Behind the wearer's back, this part joins the two arms of a hip exoskeleton's frame and sets the frame's width. Measured from its centre, each arm is a strip 36 mm high and 8 thick with four 4.5 mm holes, 20 and 36 mm out and 9 above and below the middle; each must be able to move 8 mm in and 32 mm out, in steps of no more than 10, held by M4 screws put in from the arm's side. The part also rests on four plastic posts at 36 mm out and 23 up and down, each taking a 2.9 mm tapping screw. Either arm can twist it with 12 N m about the horizontal. A circuit board starts 12 mm behind the arms, on 7 mm posts at 54 mm out, 25 up and 27 down; the case walls stand 75 mm out. It stays dry, and 600 are needed a year.

The screws enter from the arms' side, and nuts behind would lie under the circuit board, so the plate itself must hold the threads. In 8 mm 6061-T6 an M4 thread is two diameters long. The arm's bolts are 16 mm apart, so an 8 mm step lets both columns share one row: eight columns from 12 to 68 mm a side, 32 tapped holes in all, with 4 mm of metal between neighbours.

The middle is 90 mm wide and 56 high, to hold the four 3.4 mm holes for the posts. Further out it drops to 42 mm, which clears the board's posts by at least 0.5 mm and still backs the full 36 mm of the arm. Over all it is 148 mm wide. Across a pair of holes 34 mm of height is left, and 12 N m gives about 12,000 / (0.29 × 34 × 8²) = 19 MPa of shear, before the holes concentrate it.

The outline is laser-cut and the holes are drilled and tapped in a jig.

The part in FreeCAD (millimetres):

```python
"""Back plate."""

import FreeCAD as App
import Part
from FreeCAD import Vector

SIDES = (1, -1)  # right, left
BAND_T = 8
WIDTH_STEP, WIDTH_ROW, WIDTH_FIRST, WIDTH_HOLES = 8, 9, 12, range(8)  # holes in steps from the first hole
PLATE_HOLES = [(WIDTH_FIRST + k * WIDTH_STEP, s * WIDTH_ROW) for k in WIDTH_HOLES for s in SIDES]
BACK_PLATE = (90, 56, BAND_T)
BACK_WINGS = (148, 42)
BACK_POSTS = (36, 23)


def corners(x, y):
    return [(i * x, j * y) for i in SIDES for j in SIDES]


def back_plate_outline():
    (x0, y0), (x1, y1) = ((long / 2, high / 2) for long, high in (BACK_PLATE[:2], BACK_WINGS))
    quarter = [(x0, y0), (x0 + y0 - y1, y1), (x1, y1)]
    half = quarter + [(x, -y) for x, y in quarter[::-1]]
    points = [Vector(x, y, 0) for x, y in half + [(-x, -y) for x, y in half]]
    return Part.Face(Part.makePolygon(points + points[:1]))


def make_back_plate():
    plate = back_plate_outline().extrude(Vector(0, 0, BACK_PLATE[2]))
    plate = plate.makeFillet(5, [e for e in plate.Edges if e.BoundBox.ZLength > BACK_PLATE[2] / 2])
    holes = [Part.makeCylinder(4 / 2, BACK_PLATE[2], Vector(s * x, y, 0)) for x, y in PLATE_HOLES for s in SIDES]  # M4
    holes += [Part.makeCylinder(3.4 / 2, BACK_PLATE[2], Vector(x, y, 0)) for x, y in corners(*BACK_POSTS)]
    return plate.cut(holes)


result = make_back_plate()
Part.show(result)
```
